In our particle counter a sample tube and a thin lead hang in a loop between the fixed frame and a carriage that travels 153 mm vertically. Each end of the loop needs a holder; the same piece should serve both, so we need 800 a year.

Take the point midway between the two M3 threads on the upright mounting face as datum. The threads lie 4.5 mm to either side. Tube and lead run vertically, 15 mm out from the face and 6 mm to either side of the middle, below the threads. Each sits in a bought grommet made for 3 mm sheet with a 6.4 mm hole; its flange is 9 mm across. On the carriage a switch begins 13 mm to one side of the middle. The load is the loop's own weight, under 1 N.

The load is negligible, so the grommets decide the sheet: 3 mm aluminium 5052, laser-cut with one bend. That gives a leg against the wall and a shelf for the grommets, with no tooling.

The shelf reaches 22 mm from the wall, which leaves 2.5 mm beyond the grommets' flanges. At 24 mm wide it stays 1 mm clear of the switch, and its symmetry lets one piece fit both places. The two 6.4 mm holes keep 5.6 mm of metal between them.

The bend has an inside radius of 3 mm. The leg is 20 mm high with its 3.4 mm screw holes 14 mm above the shelf's underside, so the screw heads sit on flat metal above the bend. The shelf holes also start 5.8 mm from the bend and stay round.

CAD program (FreeCAD, mm):

```python
"""Tube hanger. x = 0 lies on its wall, and z = 0 is the underside of the shelf, which takes two grommets."""

from math import sqrt

import FreeCAD as App
import Part
from FreeCAD import Vector

UP = Vector(0, 0, 1)
FRONT = Vector(-1, 0, 0)
CLEARANCE = {2.5: 2.9, 3: 3.4, 4: 4.5}
FRAME_T = 3
GROMMET_HOLE = 6.4
HANGER_W, HANGER_H, HANGER_REACH, HANGER_SPAN, HANGER_OUT = 24, 20, 22, 12, 15  # they hold tube and lead at both ends of the loop
HANGER_SCREW_SPAN = 9
HANGER_SCREW_Z = 14


def about(width, middle=0):
    return middle - width / 2, middle + width / 2


def through(spots, way, d, depth):
    return [Part.makeCylinder(d / 2, depth, Vector(*spot), -way) for spot in spots]


t = FRAME_T
side = about(HANGER_W)[0]


def at(x, z):
    return Vector(x, side, z)


def bend(start, end, radius):
    """A quarter bend about x = z = 2 * t."""
    middle = 2 * t - radius / sqrt(2)
    return Part.Arc(start, at(middle, middle), end).toShape()


outline = Part.Wire([
    Part.makePolygon([at(2 * t, 0), at(HANGER_REACH, 0), at(HANGER_REACH, t), at(2 * t, t)]).Edges[0],
    Part.makeLine(at(HANGER_REACH, 0), at(HANGER_REACH, t)),
    Part.makeLine(at(HANGER_REACH, t), at(2 * t, t)),
    bend(at(2 * t, t), at(t, 2 * t), t),
    Part.makeLine(at(t, 2 * t), at(t, HANGER_H)),
    Part.makeLine(at(t, HANGER_H), at(0, HANGER_H)),
    Part.makeLine(at(0, HANGER_H), at(0, 2 * t)),
    bend(at(0, 2 * t), at(2 * t, 0), 2 * t),
])
hanger = Part.Face(outline).extrude(Vector(0, HANGER_W, 0))
hanger = hanger.cut(through([(HANGER_OUT, y, t) for y in about(HANGER_SPAN)], UP, GROMMET_HOLE, t))
hanger = hanger.cut(through([(0, y, HANGER_SCREW_Z) for y in about(HANGER_SCREW_SPAN)], FRONT, CLEARANCE[3], t))

result = hanger
Part.show(result)
```
